Three AAA cells, up to 10.5 × 44.5 mm, power a toy robot and need a holder that opens downward; 200,000 a year. With x forward from the wheel axle, y from the middle plane and z from the floor, the cells lie lengthwise, 10.6 apart, front end 20 degrees down, their undersides centred at x -14.4, z 15.5. Gear cases leave 35.4 mm of width. Each end takes two contact plates, 0.3 thick with 0.5 pips, one 19.8 wide over two cells and one 9.2 wide with a 3.2 solder tag upward; springs push each cell with about 2.4 N. A reversed cell may not touch a plus contact. The body shells meet at x -8 and -6 round 2.4 mm screw passages at y ±23, z 10.6, with ledges at z 8, each with a key up to 2.4 wide and 1.2 high under the screw. Two ribs in each shell, at y ±7.2, reach over the holder's ends. Behind, a slot 4.1 wide and 1.7 high at y 10.3, z 30 opens forward; it holds a loose nut at x -43.3 that must not fall out.

The tray is one ABS moulding with 1.2 mm walls, 48.4 × 32.2 mm inside. At 34.6 mm over its side walls it passes between the gear cases.

The contacts slide up behind lips in the end walls and need no screws. The lips leave them free to slide down again, so each is glued in. Slots in the roof let the solder tags out. At each plus contact two more lips leave a 4 mm gap. A cell's plus pole has room below and between them, but the flat end of a reversed cell stops on the lips, 0.6 mm short of the pip. Low ridges under the roof part the cells.

Mounting uses what is already there. On each side a forked wing, 2 mm thick, straddles the shells' screw and the key under it and rests on the ledge, and closing the shells clamps it. A cell going in pushes the tray up, off the ledges; the shells' ribs, 0.2 mm over the ends of its roof, take that push. Behind, a tongue 3.8 mm wide and 1.6 high enters the nut's slot. It shuts the nut in and fixes the tray's rear end at the same time.

The part in CadQuery (millimetres):

```python
"""Battery tray, in the cells' own frame: x runs along them to the front, y to the left, and z up from the middle of their underside. BAY places this frame in the robot, 20 degrees nose down."""

import math
import cadquery as cq

THIN = 1.2  # of small mouldings and ribs
DRAFT = 0.7  # degrees
PLAY = 0.15  # between mouldings
SLOPE = math.tan(math.radians(DRAFT))
HUMP_Z = 30
CLEAR = 2.4
LOW_JOINT, WING_FOOT = (-8, -6), 8  # x of the tray's wings, between the shells' lowest bosses, and z of their feet
PIPE_Y = 23
PIPES = [(28.8, -40.9, -26.5), (19.7, -38.7, -24.5), (10.6, -36.6, -16.5)]  # the exhaust pipes on each side: z, x of the mouth, x of the socket's floor. Only the last z counts here: the shells' screw lies on that pipe's axis
BAY_AT, BAY_TILT, BAY_SIZE, BAY_RIM, BAY_ROOF = (-14.4, 15.5), 20, (48.4, 32.2), 3, 10.8
CELL_PITCH = 10.6
CONTACT_T = 0.3
TAG = (3.2, 4.9)
MINUS_ENDS = [(-1, -1), (1, 0), (-1, 1)]  # the wall (front 1, rear -1) and the cell
POLE_GAP, LIP_H = 4.0, 3  # a lip on each side of a plus pole holds a reversed cell 0.6 off the pip
COVER_Y = 17.3
COVER_SCREW = (-43.3, 10.3)
NUT_SLOT = (4.1, 1.7)
BAY = cq.Location((BAY_AT[0], 0, BAY_AT[1]), (0, 1, 0), BAY_TILT)
SIDES = (-1, 1)  # right, left


def block(xs, ys, zs):
    size = [abs(b - a) for a, b in (xs, ys, zs)]
    return cq.Workplane("XY", origin=(min(xs), min(ys), min(zs))).box(*size, centered=False)


def prism(points, plane, start, end):
    """An outline pushed along the plane's normal from start to end."""
    return cq.Workplane(plane).workplane(offset=start).polyline(points).close().extrude(end - start)


def in_bay(body):
    """Takes a body from the robot's frame to the cells' frame."""
    return cq.Workplane(obj=body.val().moved(BAY.inverse))


def wing(side):
    """One of the tray's two forks, which the shells' lowest bosses clamp between them."""
    y, z, r = PIPE_Y, PIPES[2][0], CLEAR / 2
    outline = [(COVER_Y - 0.6, 19.5), (COVER_Y + 0.7, 19.5), (y + 2.4, 13.7), (y + 2.6, WING_FOOT), (y + r + 0.1, WING_FOOT),
               (y + r, z + r / 2), (y + r / 2, z + r), (y - r / 2, z + r), (y - r, z + r / 2),
               (y - r - 0.1, WING_FOOT), (COVER_Y + 0.9, WING_FOOT), (COVER_Y + 0.3, 16.2), (COVER_Y - 0.6, 16.4)]
    return in_bay(prism([(side * y, z) for y, z in outline], "YZ", *LOW_JOINT))


def tongue():
    """Enters the nut's slot in the rear shell: it shuts the nut in, and places the tray's rear end."""
    (x, y), (flats, high) = COVER_SCREW, NUT_SLOT
    tip, low, top, root = x + flats / math.sqrt(3) + 0.1, HUMP_Z + 0.05, HUMP_Z + high - 0.05, -35.2
    side = [(root, low), (tip + 0.6, low), (tip, low + 0.35), (tip, top - 0.35), (tip + 0.6, top), (root + 0.5, top)]
    return in_bay(prism(side, "XZ", -y - flats / 2 + PLAY, -y + flats / 2 - PLAY))


length, width = BAY_SIZE
outline = cq.Sketch().rect(length + 2 * THIN, width + 2 * THIN).vertices().fillet(1.4)
tray = (
    cq.Workplane("XY", origin=(0, 0, BAY_RIM))
    .placeSketch(outline)
    .extrude(BAY_ROOF + THIN - BAY_RIM, taper=DRAFT)
    .union(tongue())
)
for side in SIDES:
    tray = tray.union(wing(side))

grow = 2 * SLOPE * 0.8 * (BAY_ROOF - BAY_RIM)
cavity = (
    cq.Workplane("XY", origin=(0, 0, BAY_RIM))
    .rect(length + grow, width - 0.2 + grow)
    .workplane(offset=BAY_ROOF - BAY_RIM)
    .rect(length, width - 0.2)
    .loft(ruled=True)
)
tray = tray.cut(cavity)

for end in SIDES:
    tray = tray.union(block((-length / 2 + 3, length / 2 - 3), (end * CELL_PITCH / 2 - 0.55, end * CELL_PITCH / 2 + 0.55),
                            (BAY_ROOF - 2.4, BAY_ROOF)))  # between the cells
    face, split = end * length / 2, end * CELL_PITCH / 2
    lips = (face - end * (CONTACT_T + 0.1), face - end * (CONTACT_T + 1.1))
    tray = tray.union(block((face, lips[1]), (split - 0.5, split + 0.5), (BAY_ROOF - LIP_H, BAY_ROOF)))  # the contacts slide in behind these lips
    spans = [(split - 1.6, split + 1.6), (width / 2 - 1.9, width / 2), (-width / 2, 1.9 - width / 2)]
    for y in (cell * CELL_PITCH for minus, cell in MINUS_ENDS if minus != end):
        spans += [(y + side * POLE_GAP / 2, y + side * (width / 2 - CELL_PITCH)) for side in SIDES]
    for ys in spans:
        tray = tray.union(block(lips, ys, (BAY_ROOF - LIP_H, BAY_ROOF)))
    tray = tray.cut(block((face, face - end * 1.1), (end * CELL_PITCH - TAG[0] / 2 - 0.2, end * CELL_PITCH + TAG[0] / 2 + 0.2),
                          (BAY_ROOF - 1, BAY_ROOF + 3)))

result = tray
```
